- Carries the fixed pivot of the lever that sets a helicopter's tail rotor pitch.
- Datum: the centre of the tail gearbox; x out along the rotor shaft, y aft, z up.
- Gearbox underside: flat at z = -52, from x = -44 to 44 and y = -50 to 55. Beyond that its edges along y are rounded at 6 mm, out to x = -50 and 50. M5 threads at (-36, 40), (36, 44) and (-36, -15).
- Pivot: a post 16 mm across stands at (150, -55) with its foot at z = -52, held by an M5 screw and nut through it. The lever turns on it at z = -38.5.
- Load at the lever: the servo's 500 N peak, through arms of 160 and 55 mm, leaves 955 N on the pivot, either way along x.
- Play or spring here shows up as lost pitch.
- Outdoors. One per aircraft, 20 a year.

Post and gearbox stand on the same level, so a flat plate under both does the job without a bend. It is milled from 6 mm 6061.

The pull runs along x, but acts 16.5 mm above the plate's middle and so bends it with 16 N m. At the post's inner edge the arm is about 39 mm wide, which gives 68 MPa. From there it widens toward the gearbox, to keep the pivot stiff.

The three gearbox screws stand well apart, so they also hold the plate against turning. The pivot lies 55 mm to one side of the shaft, which makes that matter.

A four-sided window takes weight out of the middle and leaves two ribs that run toward the post. Its corners have a 6 mm radius, the outline's 8 mm, for ordinary cutters. All four holes are 5.5 mm.

The model, in build123d:

```python
"""Lever bracket. x and y count from the gearbox's centre, but z = 0 is the plate's underside, 58 mm below that centre."""

from build123d import *

UNDER_TOP = (Align.CENTER, Align.CENTER, Align.MAX)
CLEAR = {3: 3.4, 4: 4.5, 5: 5.5, 6: 6.6, 8: 9, 10: 11}


def lifted(places, by, frame=Location()):
    return [frame * p * Pos(0, 0, by) for p in places]


def drill(places, d, depth, above=0):
    with Locations(*lifted(places, above)):
        Cylinder(d / 2, depth + above, align=UNDER_TOP, mode=Mode.SUBTRACT)


def outline(points, radius=0):
    with BuildSketch() as sketch:
        with BuildLine():
            FilletPolyline(*points, radius=radius, close=True) if radius else Polyline(*points, close=True)
        make_face()
    return sketch.sketch


def slab(points, z0, z1, radius=0, plane=Plane.XY, mode=Mode.ADD):
    """A polygon with round corners, extruded from z0 to z1 over its plane."""
    extrude(plane.offset(z0).location * outline(points, radius), z1 - z0, dir=plane.z_dir, mode=mode)


PITCH_RING_X = 150
LEVER_PIVOT_Y = -55
BRACKET_T = 6
BRACKET_SCREWS = [(-36, 40), (36, 44), (-36, -15)]

x, y = PITCH_RING_X, LEVER_PIVOT_Y
with BuildPart() as part:
    slab([(-47, 54), (-47, -28), (x - 6, y - 12), (x + 12, y - 12), (x + 12, y + 10), (46, 54)], 0, BRACKET_T, 8)
    slab([(-22, 32), (-22, -10), (95, -28), (28, 30)], 0, BRACKET_T, 6, mode=Mode.SUBTRACT)
    drill([Pos(u, v, BRACKET_T) for u, v in [*BRACKET_SCREWS, (x, y)]], CLEAR[5], BRACKET_T)

result = part.part
```
